On each rotor of a drone, two folding blades turn on steel posts that are fixed in a hub below. We need the piece that holds the posts' upper ends.

Datum: midway between the posts, at the top of the blades' disc springs. The posts are 10 mm in diameter, stand at x ±28, end at z 1.5 and are tapped M5. The hub holds them at z −13.75 and below. At top speed each blade pulls its post outward with 2.35 kN, acting at z −7.25. The springs, 20 mm across, also push up with 230 N each, and bear on your piece with their outer edges. Four M3 cap screws, with 5.5 mm heads, hold the hub down at (±6, ±14.5). A key must reach them from straight above with your piece in place, and the heads must lift out past it. Spray and grit get everywhere. Quantity: 1,200 a year.

The two pulls are equal and opposite, so a plain tie between the posts cancels them. By leverage its share is 2.35 x 6.5 / 13.75 = 1.1 kN.

The tie is a round-ended plate of 6061-T6, 3.5 mm thick. Its width follows from the hub screws: their heads begin 11.75 mm from the centre line, and a 21 mm plate stays 1.25 mm clear of them. It still covers the springs' 20 mm edges, with 0.5 mm to spare all round.

From below, 10 mm seats 1.5 mm deep take the posts, and M5 button screws draw the plate down on them, metal to metal. Spring force then doesn't depend on how hard the screws are turned. The seat bears 1,100 / (10 x 1.5) = 73 MPa. Across the screw hole 47.5 mm² remains, at 23 MPa.

The stepped seats call for milling, not just cutting from sheet. The top has a shallow recess, 34 x 11 x 0.5 mm. The plate is anodised black.

The model, in CadQuery:

```python
"""Hub plate. Ties the two posts, so that the blades' pulls cancel through it."""

import cadquery as cq

SIDES = (-1, 1)
CLEAR = {2.5: 2.8, 3: 3.2, 4: 4.3, 5: 5.5}  # clearance hole for each screw
BLADE_PIVOT_X = 28
HUB_POST_D = 10
POST_SEAT = 1.5
HUB_PLATE_W, HUB_PLATE_T, HUB_PLATE_RECESS = 21, 3.5, (34, 11, 0.5)

BLADE_PIVOTS = [(s * BLADE_PIVOT_X, 0) for s in SIDES]

length, wide, deep = HUB_PLATE_RECESS
plate = (
    cq.Workplane("XY")
    .slot2D(2 * BLADE_PIVOT_X + HUB_PLATE_W, HUB_PLATE_W)
    .extrude(HUB_PLATE_T)
    .faces("<Z")
    .workplane(origin=(0, 0, 0))
    .pushPoints(BLADE_PIVOTS)
    .cboreHole(CLEAR[5], HUB_POST_D, POST_SEAT)
    .faces(">Z")
    .workplane(origin=(0, 0, 0))
    .slot2D(length, wide)
    .cutBlind(-deep)
)

result = plate
```
